The lift frame of a pallet truck hangs upright by two links, and this piece joins one link's M16 shoulder screw to the frame's top beam. Measured from the screw's axis, the beam is a steel box section 50 mm deep and 100 mm high, with its underside 50 mm above and its rear face 43 mm forward; an upright bar that goods lean on has its front face 22 mm behind the axis. The link pulls or pushes with about 2 kN, goods add 1.2 kN through the bar when the truck brakes, and 600 are wanted a year.

The screw sits below and behind the beam, so the piece has to reach round the beam's lower rear corner. A 10 mm S355 plate, cut by laser, does it in one flat shape: a toe runs 35 mm under the beam, and a leg runs 85 mm up its back. The two weld lines lie at right angles, so neither is left to peel.

At the level of the beam's underside the plate is about 46 mm deep. Both forces together give 3.2 kN × 50 mm = 160 N m there, or 45 MPa.

Ten millimetres also gives the M16 thread five full turns. The thread is drilled and tapped after welding, in line with its partner on the other side. The boss round it has a radius of 21 mm, which stops 1 mm short of the bar, so a slight give of the bar brings it to rest on the boss.

The model, in build123d:

```python
"""Upper lug. Wraps the top beam's lower rear corner and reaches back to the upper link's screw"""

from math import cos, radians, sin
from build123d import *

FRAME_T = 10
UPPER_LUG_R = 21
UPPER_LUG_LAP = (35, 85)
TOP_BEAM_Y = -110
TOP_BEAM_Z = 665
TOP_BEAM_W = 50
SHAFT_Y = -42
UPPER_Z = 615
SHOULDER_THREAD = 16


def polar(radius, angle):
    return radius * cos(radians(angle)), radius * sin(radians(angle))


def contour(*corners):
    """A face through corners (u, v), or (u, v, radius) where they are rounded."""
    with BuildSketch() as face:
        Polygon(*[c[:2] for c in corners], align=None)
        for u, v, radius in (c for c in corners if len(c) > 2):
            fillet(face.vertices().sort_by_distance((u, v, 0))[0], radius)
    return face.sketch


def circles(places, d):
    """Holes in the sketch at hand."""
    with Locations(*places):
        Circle(d / 2, mode=Mode.SUBTRACT)


YZ = Plane.YZ
CENTRE = [(0, 0)]

y, z = TOP_BEAM_Y + TOP_BEAM_W / 2 - SHAFT_Y, TOP_BEAM_Z - UPPER_Z
toe, top = y - UPPER_LUG_LAP[0], z + UPPER_LUG_LAP[1]
with BuildPart() as plate:
    with BuildSketch(YZ):
        add(contour((toe, z), (toe, z - 10), polar(UPPER_LUG_R, 235), polar(UPPER_LUG_R, 15), (y + 14, top), (y, top), (y, z)))
        Circle(UPPER_LUG_R)
        circles(CENTRE, SHOULDER_THREAD)
    extrude(amount=FRAME_T / 2, both=True)

result = plate.part
```
